Rubber tracks on a hire mower are tightened by pushing the idler axles along their beam with M10 screws. We need the fixed lug that each outer screw passes through, with a nut on either side. The screw lies parallel to the beam, 13 mm from its outer wall, and can push with 1,250 N when the track pulls at its peak. That wall is flat for 28 mm both above and below the screw's line. The track's outer edge is 32 mm from the wall, and nothing should stick out past it. The lug lives in mud and gets knocked by stones. Yearly need: 3,200.

The screw pulls or pushes square to the lug, so the lug is a short cantilever from the beam's wall. A laser-cut S235 plate, 6 mm thick and 36 mm high, is enough: 1,250 N × 13 mm = 16 N m at the root, over 36 × 6² / 6 = 216 mm³, gives 75 MPa.

The 36 mm height keeps the welded edge on the flat of the wall. The plate reaches out 28 mm, which leaves 4 mm to the track's edge. Its two outer corners are rounded to 5 mm, since they face stones and hands.

The hole is 11 mm, a normal clearance for M10. It sits 13 mm out, so an M10 nut still turns clear of the beam by nearly 4 mm at its corners.

The part in build123d (millimetres):

```python
"""Tension lug."""

from build123d import *

SIDES = (1, -1)  # left, right
CLEAR = {3: 3.4, 4: 4.5, 5: 5.5, 6: 6.6, 8: 9, 10: 11}  # clearance holes by thread
TRACK_X = 396
BEAM_W = 86
BEAM_OUT = TRACK_X + BEAM_W / 2
LUG_T = 6
LUG_SIZE = (28, 36)
SPACER_L = 7
EYE_W = 12
TENSION_X, TENSION_IN_X = (TRACK_X + s * (BEAM_W / 2 + SPACER_L + EYE_W / 2) for s in SIDES)  # outer and inner tension screws


def outline(corners):
    """A sketch through (u, v) corners; a third number is the corner's radius."""
    area = sum(a[0] * b[1] - a[1] * b[0] for a, b in zip(corners, corners[1:] + corners[:1]))
    with BuildSketch() as sketch:
        Polygon(*[c[:2] for c in (corners if area > 0 else corners[::-1])], align=None)
        for u, v, *radius in corners:
            if radius and radius[0]:
                fillet(sketch.vertices().sort_by_distance((u, v, 0))[0], radius[0])
    return sketch.sketch


w, h = LUG_SIZE
with BuildPart() as lug:
    with BuildSketch(Plane.XZ):
        add(outline([(0, -h / 2), (w, -h / 2, 5), (w, h / 2, 5), (0, h / 2)]))
        with Locations((TENSION_X - BEAM_OUT, 0)):
            Circle(CLEAR[10] / 2, mode=Mode.SUBTRACT)
    extrude(amount=LUG_T / 2, both=True)

result = lug.part
```
